On a patient lift, a carriage reaches forward from its column with two upright steel cheeks, 6.35 mm thick and 158 mm high. They end at a cross plate 181 mm high, which carries the patient's frame. The post joins cheeks and plate.

- The cheeks lie against its left and right sides, 31.75 mm apart, from 32 to 190 mm above the cross plate's lower edge.
- The cross plate lies flat on its front.
- Four 9 mm cables, one above another, and a 3 mm lead beside them run forward through it, centred 79 mm above that edge. A rubber sleeve with a 1.5 mm wall protects them.
- Together with the cheeks it passes on an overhang of about 620 N·m.
- The three parts are never taken apart.
- Yearly need: 100.

Square tube gives flat faces to all three neighbours, so they weld on without any fitting. At 31.75 mm across it fills the space between the cheeks. The wall is 2.5 mm and the steel S235. It is sawn to 243 mm, starts 5 mm above the cross plate's lower edge and stands 67 mm above its top.

The cables decide the only cut. Stacked at 9.2 mm, four of them take about 37 mm in height. The window is 44 high and 16 wide, which leaves 41 × 13 inside the rubber sleeve. It is milled through the front and rear walls in one pass, with 7 mm corner radii.

A narrow, tall window leaves both side walls whole. These are the walls that the cheeks are welded to. About 8 mm of front and rear wall also remains on each side of it.

The part in CadQuery (millimetres):

```python
"""Carriage post.

The origin is in the middle of its lower end, 5 mm above the cross plate's lower edge; x points forward and z up.
LOOM_Z and POST_Z are heights above the floor, with the lift near its lowest.
"""

import cadquery as cq

TUBE_WALL = 2.5
TUBE_CORNER = 4
SQUARE = 31.75
LOOM_Z = 734
LOOM_H = 44
LOOM_WAY = 16
POST_Z = (660, 903)


def box_section(w, h, wall, length):
    outer = cq.Workplane("XY").rect(w, h).extrude(length).edges("|Z").fillet(TUBE_CORNER)
    inner = (
        cq.Workplane("XY")
        .rect(w - 2 * wall, h - 2 * wall)
        .extrude(length)
        .edges("|Z")
        .fillet(TUBE_CORNER - wall)
    )
    return outer.cut(inner)


def post_way():
    return (
        cq.Workplane("XY", origin=(0, 0, LOOM_Z - POST_Z[0]))
        .box(SQUARE, LOOM_WAY, LOOM_H)
        .edges("|X")
        .fillet(7)
    )


result = box_section(SQUARE, SQUARE, TUBE_WALL, POST_Z[1] - POST_Z[0]).cut(post_way())
```
